This is the foot of a floor-standing robot arm, 2,000 a year, used in coolant mist. Sizes count from the swivel axis at floor level, x forward. It takes four M16 anchors on a 335 mm square and 12 mm locating pins at x ±130, y 170. The swivel reducer's fixed output sits at z = 160: 172 mm across, twelve M12 on a 140 circle in three groups, screwed from below. It brings 3,050 N m of torque and 3,250 N m of tipping moment at peak. Round it an energy chain needs a clear ring from radius 108 to 176, down to z = 23. The turret turns above z = 163; its stop dog reaches down to 143. Behind, a connector plate 284 × 131 mm closes the base at x = -312, centred at z = 72. Across x = -220 a stop slide 35 mm wide and 192 long over its tubes moves 30 mm each way, and may push endwise with 40 kN. The slide's keeper takes five M8 and a hood behind it four M6, both at z = 140. The chain's fixed end takes two M5 in the ring's floor, and an 8 mm dowel at x = 46 sets the reducer's angle.

The reducer must stand high while cables circle it, so a hollow pedestal rises from the floor of a round trough. Ductile iron, sand cast round two cores, gives drum, pedestal and rear box in one piece; nothing here has to be moved by a drive.

The trough's floor is 18 mm thick, because it carries the whole tipping moment from pedestal to foot. The pedestal's wall grows from 13.3 mm under its roof to 15.4 at the foot, so that it feeds from below as it freezes. The roof leaves 20 mm under the M12 heads, which are reached through the hollow.

Only two pads touch the plinth, so less has to be milled flat. The stop's groove is 252 mm long: 192 plus 30 each way. A solid beam lies under it, and about 17 mm of iron stands behind each end. Holes through the trough's floor drain it, and hold the casting on the mill.

CAD program (FreeCAD, mm):

```python
"""Base."""

import math

import FreeCAD as App
import Part
from FreeCAD import Vector

CENTRE = (0, 0)
DRAFT = 1.2
LEAD = 0.5
PITCH = {3: 0.5, 4: 0.7, 5: 0.8, 6: 1, 8: 1.25, 10: 1.5, 12: 1.75, 16: 2}
CLEAR = {3: 3.4, 4: 4.5, 5: 5.5, 6: 6.6, 8: 9, 10: 11, 12: 13.5, 16: 18}


def polar(r, angle, centre=CENTRE):
    return (centre[0] + r * math.cos(math.radians(angle)), centre[1] + r * math.sin(math.radians(angle)))


def circle_of(d, angles, centre=CENTRE):
    return [polar(d / 2, a, centre) for a in angles]


def spaced(count, first=0):
    return tuple(first + 360 * k / count for k in range(count))


def grid(du, dv, centre=CENTRE):
    return [(centre[0] + i * du / 2, centre[1] + j * dv / 2) for i, j in ((-1, -1), (1, -1), (1, 1), (-1, 1))]


def box(u0, u1, v0, v1, r=0):
    return [(u0, v0, r), (u1, v0, r), (u1, v1, r), (u0, v1, r)]


def around(centre, width, height, r):
    return [(*corner, r) for corner in grid(width, height, centre)]


def swung(point, angle, centre=CENTRE):
    """A point, given from a centre, after a turn about it."""
    return polar(point[1], angle + 90, polar(point[0], angle, centre))


THREE_GROUPS = tuple(group + step for group in spaced(3) for step in (-30, -10, 10, 30))
MAIN_OUT_D = 172
MAIN_OUT_PCD = 140
DOWEL_D = 8
END_CAP_D = 72
END_CAP_H = 7
WAY = {"+X": (1, 0, 0), "-X": (-1, 0, 0), "+Y": (0, 1, 0), "-Y": (0, -1, 0), "+Z": (0, 0, 1), "-Z": (0, 0, -1)}


def sign(side):
    return 1 if side[0] == "+" else -1


def spot(side, level, point):
    u, v = point[:2]
    return {"X": Vector(level, u, v), "Y": Vector(u, level, v), "Z": Vector(u, v, level)}[side[-1]]


def seat(side, level, point=CENTRE):
    """A place on a face, with z pointing out of it."""
    return App.Placement(spot(side, level, point), App.Rotation(Vector(0, 0, 1), Vector(*WAY[side])))


def corner_arc(before, corner, after, r):
    """Start, middle and end of the arc that rounds a corner."""
    a, b = (before - corner).normalize(), (after - corner).normalize()
    half = a.getAngle(b) / 2
    return corner + a * (r / math.tan(half)), corner + (a + b).normalize() * (r / math.sin(half) - r), corner + b * (r / math.tan(half))


def outline(corners, axis, level):
    """The wire through corners (u, v) or (u, v, radius), on a plane across an axis."""
    points = [spot(axis, level, c) for c in corners]
    arcs = [corner_arc(points[k - 1], points[k], points[(k + 1) % len(points)], c[2]) if len(c) > 2 and c[2] else (points[k],) for k, c in enumerate(corners)]
    edges = []
    for arc, following in zip(arcs, arcs[1:] + arcs[:1]):
        if len(arc) == 3:
            edges.append(Part.Arc(*arc).toShape())
        if (following[0] - arc[-1]).Length > 1e-6:
            edges.append(Part.LineSegment(arc[-1], following[0]).toShape())
    return Part.Wire(edges)


def inset(corners, by):
    """Counter-clockwise corners (u, v, radius), moved inward."""
    points, moved = [Vector(c[0], c[1], 0) for c in corners], []
    for k, p in enumerate(points):
        a, b = (p - points[k - 1]).normalize(), (points[(k + 1) % len(points)] - p).normalize()
        q = p + Vector(-a.y - b.y, a.x + b.x, 0) * (by / (1 + a.dot(b)))
        r = corners[k][2]
        moved.append((q.x, q.y, r - math.copysign(by, a.cross(b).z) if r else 0))
    return moved


def disc(d, start, end, taper):
    """A round slab about Z, with draft."""
    height = end - start
    return Part.makeCone(d / 2, d / 2 - height * math.tan(math.radians(taper)), height, Vector(0, 0, start))


def slab(corners, axis, start, end, taper=0, edge=0):
    """Corners, extruded along an axis, with draft and with the far edge rounded."""
    way = Vector(*WAY["+" + axis]) * (end - start)
    near = outline(corners, axis, start)
    if taper:
        far = inset(corners, abs(end - start) * math.tan(math.radians(taper)))
        solid = Part.makeLoft([near, outline(far, axis, end)], True, True)
    else:
        solid = Part.Face(near).extrude(way)
    if edge:
        far_face = max(solid.Faces, key=lambda f: f.CenterOfMass.dot(way))
        solid = solid.makeFillet(edge, far_face.Edges)
    return solid


def turned(profile):
    """A profile of (radius, level) or (radius, level, corner radius), revolved about Z."""
    return Part.Face(outline(profile, "Y", 0)).revolve(Vector(0, 0, 0), Vector(0, 0, 1), 360)


def placed(shape, placement):
    return shape.transformed(placement.toMatrix())


def flat(side, level, corners, stock=3):
    return [slab(corners, side[1], level, level + sign(side) * (stock + 0.5))]


def bore(side, level, centre, d, depth):
    r = d / 2
    tool = turned([(0, 0), (0, -depth), (r, -depth), (r, -LEAD), (r + LEAD, 0)])
    return [placed(tool, seat(side, level, centre))]


def holes(side, level, points, d, depth, sink=None, drill=None):
    """Round holes. A sink is (diameter, depth); a drill (diameter, depth) goes ahead of a blind hole."""
    r = d / 2
    if drill:
        core, deep = drill[0] / 2, drill[1]
        point = [(0, -deep - core * math.tan(math.radians(20))), (core, -deep), (core, -depth)]
    else:
        point = [(0, -depth)]
    mouth = [(r, -sink[1]), (sink[0] / 2, -sink[1]), (sink[0] / 2, 0)] if sink else [(r, 0)]
    hole = turned([(0, 0), *point, (r, -depth), *mouth])
    return [placed(hole, seat(side, level, p)) for p in points]


def tapped(side, level, points, m, depth, through=False, sink=None):
    drill = None if through else (round(m - PITCH[m] + 0.01, 1), depth + 2 * PITCH[m])
    return holes(side, level, points, m, depth, sink, drill)


def drilled(side, level, points, m, depth):
    return holes(side, level, points, CLEAR[m], depth)


def machined(blank, features, cores=()):
    """A blank, less its cores and its machined features."""
    part = blank
    for core in cores:
        part = part.cut(core)
    for tools in features:
        part = part.cut(tools)
    return part.removeSplitter()


FOOT, FOOT_T, FOOT_RELIEF, ANCHOR_PITCH, DATUM_R, DATUM_W = 375, 22, 5, 335, 200, 60
DRUM_R, DRUM_TOP, TROUGH_R, TROUGH_FLOOR, PEDESTAL_R, PEDESTAL_T = 196, 160, 182, 23, 98, 20
BOX_X = -312
BOX_W = 292
BOX_TOP = 140
BOX_FLOOR = 15
ANCHORS, LOCATING_HOLES = grid(ANCHOR_PITCH, ANCHOR_PITCH), [(-130, 170), (130, 170)]
PANEL_SCREWS = [(y, z) for y in (-135, -10, 135) for z in (13, 131)]
BATTERY_COVER_SCREWS = [(-34, 16), (-34, 60), (-102, 94), (-130, 38)]
HOOD_SCREWS = [(x, y) for x in (-302, -268) for y in (-62, 118)]
SLIDE_AT = (-220, 0)
SLIDE = (35, 64, 50)
SLIDE_TRAVEL = 30
GROOVE_DEPTH = 29
TUBE_L = 70
TUBE_SUNK = 6
GROOVE_L = SLIDE[1] + 2 * (TUBE_L - TUBE_SUNK + SLIDE_TRAVEL)
KEEPER = (-256, -231, -100, 100)
KEEPER_SCREWS = [(-246, 42 * k) for k in range(-2, 3)]
EARTH_BOSS, EARTH_BOSS_X = (22, 34), -290
MAIN_DOWEL = 46
LOOP_R = 150
CHAIN_ANGLE = 105
CHAIN_HOLES = [(-23, -9), (-23, 9)]
CHAIN_END = polar(LOOP_R * math.cos(math.radians(15)), CHAIN_ANGLE)
CHAIN_SCREWS = [swung(hole, CHAIN_ANGLE - 90, CHAIN_END) for hole in CHAIN_HOLES]
DRAINS = holes("-Z", FOOT_RELIEF, circle_of(324, spaced(8, 45)), 8.5, TROUGH_FLOOR - FOOT_RELIEF + 1)
BASE_CUTS = [
    # foot pads
    flat("-Z", 0, box(-190, 202, -190, 190), 5),
    # seats of the carrier screws
    holes("-Z", DRUM_TOP - PEDESTAL_T - 4, circle_of(MAIN_OUT_PCD, THREE_GROUPS), 20, 4),
    # locating holes
    holes("-Z", 0, LOCATING_HOLES, 12, FOOT_T + 1),
    # chain screws
    tapped("-Z", FOOT_RELIEF, CHAIN_SCREWS, 5, TROUGH_FLOOR - FOOT_RELIEF + 1, True, (8, 6)),
    # drain of the rear box
    drilled("-Z", FOOT_RELIEF, [(-210, 0)], 8, BOX_FLOOR - FOOT_RELIEF + 1),
    # anchor holes
    drilled("-Z", 0, ANCHORS, 16, FOOT_T + 1),
    # carrier pilot
    bore("+Z", DRUM_TOP + 6, CENTRE, MAIN_OUT_D, 6),
    # carrier screws
    drilled("+Z", DRUM_TOP, circle_of(MAIN_OUT_PCD, THREE_GROUPS), 12, PEDESTAL_T + 1),
    # end cap seat
    bore("+Z", DRUM_TOP, CENTRE, END_CAP_D, END_CAP_H + 2),
    # carrier dowel
    holes("+Z", DRUM_TOP, [(MAIN_DOWEL, 0)], DOWEL_D, 11, drill=(DOWEL_D - 0.2, 12)),
    # seats of the anchors
    holes("+Z", FOOT_T + 1, ANCHORS, 30, 3),
    # stop pad
    flat("+Z", BOX_TOP, box(-330, -198, -134, 134, 11), 3),
    # groove of the stop slide
    flat("+Z", BOX_TOP - GROOVE_DEPTH, around(SLIDE_AT, SLIDE[0] + 0.5, GROOVE_L, 7), GROOVE_DEPTH),
    # hood screws
    tapped("+Z", BOX_TOP, HOOD_SCREWS, 6, 21, True),
    # keeper screws
    tapped("+Z", BOX_TOP, KEEPER_SCREWS, 8, 17),
    # connector face
    flat("-X", BOX_X, box(-150, 150, 0, 146), 5),
    # connector plate screws
    tapped("-X", BOX_X, PANEL_SCREWS, 5, 10),
    # room for a cover screw's tip
    holes("-X", BOX_X, BATTERY_COVER_SCREWS[:1], 6, 2),
    # earth screw
    tapped("-X", EARTH_BOSS_X - 3, [EARTH_BOSS], 5, 13, sink=(22, 3)),
]


def base_form():
    half = FOOT / 2
    side = [(half, -half, 20), (half, -80, 60), (DATUM_R, -DATUM_W / 2, 20), (DATUM_R, DATUM_W / 2, 20), (half, 80, 60)]
    foot = [(y, -x, r) for x, y, r in side] + side + [(-y, x, r) for x, y, r in side] + [(-half, half, 20)]
    form = slab(foot, "Z", FOOT_RELIEF, -3, DRAFT)  # two pads stand on the floor
    form = form.cut(slab(box(-100, 100, -250, 250), "Z", -4, FOOT_RELIEF, 5))
    form = form.cut(disc(360, -4, FOOT_RELIEF, 5))
    form = form.fuse(slab(foot, "Z", FOOT_RELIEF, FOOT_T, DRAFT, 3))
    blend = turned([(0, FOOT_T - 1), (DRUM_R + 9, FOOT_T - 1), (DRUM_R + 9, FOOT_T - 0.3),
                    (DRUM_R - 0.6, FOOT_T - 0.3, 8), (DRUM_R - 1, FOOT_T + 12), (0, FOOT_T + 12)])
    form = form.fuse(blend.common(slab(inset(foot, 4.5), "Z", 0, 40, DRAFT)))  # blend between foot and drum
    form = form.fuse(base_drum()).removeSplitter()
    form = form.fuse(slab([(BOX_X - 1, -76, 8), (-260, -76, 6), (-260, -128, 8), (-199, -128, 11), (-199, 132, 11), (BOX_X - 1, 132, 8)],
                          "Z", BOX_TOP - 6, BOX_TOP + 2.5, 5))  # pad for the stop and the hood
    form = form.cut(slab(around(SLIDE_AT, SLIDE[0] - 5, GROOVE_L - 6, 8), "Z",
                         BOX_TOP + 3, BOX_TOP - GROOVE_DEPTH + 3, 3, 3))  # the stop's groove, with stock all round
    form = form.cut(turned([(PEDESTAL_R + 6, TROUGH_FLOOR, 4), (TROUGH_R - 2, TROUGH_FLOOR, 4),
                            (TROUGH_R + 2, DRUM_TOP + 10), (PEDESTAL_R, DRUM_TOP + 10)]))  # cable trough
    form = form.fuse(turned([(83, DRUM_TOP + 6), (96, DRUM_TOP + 6), (97, DRUM_TOP - 1), (0, DRUM_TOP - 1),
                             (0, DRUM_TOP + 3), (82, DRUM_TOP + 3)]))  # pilot rim
    return form.removeSplitter()


def base_drum():
    drum = turned([(0, FOOT_RELIEF), (DRUM_R, FOOT_RELIEF), (DRUM_R - 3.5, DRUM_TOP, 2), (0, DRUM_TOP)])
    drum = drum.fuse(slab(box(BOX_X - 5, -100, -BOX_W / 2, BOX_W / 2, 8), "Z", FOOT_RELIEF, BOX_TOP - 1, DRAFT, 4))
    for way in (1, -1):  # blends between drum and box
        corners = [(-146, way * 145, 0), (-112, way * 159.5, 0), (-112, way * 130, 0), (-146, way * 130, 0)]
        drum = drum.fuse(slab(corners[::-way], "Z", FOOT_RELIEF, BOX_TOP - 4, DRAFT))
    return drum.removeSplitter()


def pedestal_core():
    """The hollow under the swivel reducer, with a print at each end. The wall round it thickens toward the foot, which feeds it."""
    roof = DRUM_TOP - PEDESTAL_T - 2
    return turned([(0, -40), (86, -40), (89, FOOT_RELIEF), (86, roof, 5), (32, roof, 3), (30, DRUM_TOP + 25), (0, DRUM_TOP + 25)])


def base_core():
    """The inside of the rear box, with its print outside the connector face."""
    core = slab(box(-135, 135, BOX_FLOOR, BOX_TOP - 11, 8), "X", -112, BOX_X + 16, 0, 5)
    core = core.fuse(slab(box(-134, 134, 21, 123, 14), "X", BOX_X - 70, BOX_X + 30))
    core = core.cut(disc(2 * DRUM_R, BOX_FLOOR - 1, TROUGH_FLOOR + 1, 30))  # the trough's thick floor runs out
    core = core.cut(slab(box(KEEPER[0], -192, BOX_TOP - GROOVE_DEPTH - 9, BOX_TOP + 10, 10), "Y", -140, 140))  # beam under the stop
    core = core.cut(slab(box(EARTH_BOSS[0] - 8, EARTH_BOSS[0] + 8, 0, EARTH_BOSS[1] + 8, 7), "X", EARTH_BOSS_X - 2, EARTH_BOSS_X + 16))
    return core.removeSplitter()


def make_base():
    return machined(base_form(), [DRAINS, *BASE_CUTS], [base_core(), pedestal_core()])


result = make_base()
Part.show(result)
```
